- Insulates two neighbouring coils from each other in a motor slot; they may belong to different phases of a 400 V supply.
- Radii are from the motor's axis, along the middle of the slot.
- The gap between the coils is 1.94 mm wide at radius 45.6 and narrows evenly to 1.3 at 51. Beyond that it opens again.
- Toward the bore, the cheeks of the coil formers leave a gap of at most 1.28 mm, up to radius 44.5. Toward the yoke, cheeks nearly meet at 59.
- The coils are 143 mm long over their ends.
- It goes in lengthwise, after coils and yoke are in place, and is then fixed by resin.
- Winding heat: 135 °C expected, class F (155 °C) required.
- 3,600 a year.

A single flat sheet would lie loose in a gap that tapers. A strip folded into a narrow loop fills it and puts two layers between the phases.

The film is PPSU, 0.25 mm thick, which bears class F heat. It is cut flat, about 27 mm wide, and folded hot, so no mould is needed.

The loop is 1.9 mm across at its round end, 0.02 mm clear of the coil on each side, so it slides in lengthwise. Its legs close by 3.2° each, the same taper as the gap. The round end faces the bore. It is wider than the 1.28 mm between the formers' cheeks, so the loop cannot slip through to the rotor.

The legs are 12 mm long and end near radius 57.6, short of the outer cheeks. The length of 143 mm covers the coil ends too.

CAD program (build123d, mm):

```python
"""Phase separator. A strip folded to a narrow loop, whose legs close toward the yoke.

The origin is the centre of the round end, 45.6 from the motor's axis; x points to the yoke, z along the slot.
"""

import math
from build123d import *

def polar(radius, angle):
    return radius * math.cos(math.radians(angle)), radius * math.sin(math.radians(angle))


FILM_T = 0.25
LOOP_R = 0.95
LOOP_CLOSE = 3.2
SEPARATOR_LEG = 12
SEPARATOR_L = 143

with BuildPart() as separator:
    with BuildSketch():
        with BuildLine():
            start = Vector(polar(LOOP_R, 90 - LOOP_CLOSE))
            end = start + Vector(polar(SEPARATOR_LEG, -LOOP_CLOSE))
            Line(end, start)
            ThreePointArc(start, (-LOOP_R, 0), (start.X, -start.Y))
            Line((start.X, -start.Y), (end.X, -end.Y))
            offset(amount=FILM_T, side=Side.LEFT)
        make_face()
    extrude(amount=SEPARATOR_L)

result = separator.part
```
